Strobe lamps light the crop for a weeding machine's cameras, and each lamp needs a bar that holds it and takes away its heat. The lamp is 1,140 × 56 mm, gives off 40 W on average, and hangs flat under the bar on M5 screws 555 mm either side of the middle. The bar itself rests on two ledges, whose M5 screws come up from below 594 mm either side. The walls are 1,234 mm apart, and there is room for 80 mm of width and 45 mm of height. Air around it is still, dusty and up to 45 °C. With 270 a year, that is over 300 m of bar.

A flat underside for the lamp, fins above and one section from end to end: that is an extrusion, and 300 m a year pays for a simple die. I choose 6063-T6 and saw it to 1,220 mm, which leaves 7 mm to each wall.

The section is 70 mm wide and 30 mm high. An 8 mm base spreads the heat along the lamp's width, and four fins rise 22 mm from it. Above the lamp's side the outline measures 266 mm, so the bar has 0.32 m² of surface. At 6 W/m²K in still air, 40 W warms it by about 20 K, to 65 °C on the hottest day. The fins stand wide apart, so dust can be brushed out.

Along the middle a pad 14 mm thick takes the four M5 threads, with more depth than the base would give.

The part in build123d (millimetres):

```python
"""Light bar."""

from build123d import *

SIDES = (1, -1)  # left, right
MODULE_SCREW_Y = 594
LIGHT_L = 1220
LED_SCREW_Y = 555
LIGHT_SECTION = [(-35, 0), (35, 0), (35, 30), (31, 30), (30, 8), (22, 8), (21, 30), (17, 30), (16, 8), (8, 8), (7, 14),
                 (-7, 14), (-8, 8), (-16, 8), (-17, 30), (-21, 30), (-22, 8), (-30, 8), (-31, 30), (-35, 30)]
UP = (0, 0, 1)
STANDING = (Align.CENTER, Align.CENTER, Align.MIN)


def facing(point, way, x_dir=None):
    """The place at point whose z axis looks the given way."""
    return Location(Plane(point, x_dir=x_dir, z_dir=way))


def studs(d, length, points, way=UP, mode=Mode.ADD):
    with Locations(*[facing(point, way) for point in points]):
        Cylinder(d / 2, length, align=STANDING, mode=mode)


def holes(d, depth, points, way=UP):
    studs(d, depth, points, way, Mode.SUBTRACT)


with BuildPart() as bar:
    with BuildSketch(Plane.YZ):
        Polygon(*LIGHT_SECTION, align=None)
    extrude(amount=LIGHT_L / 2, both=True)
    holes(5, 20, [(s * x, 0, 0) for s in SIDES for x in (MODULE_SCREW_Y, LED_SCREW_Y)])

result = bar.part
```
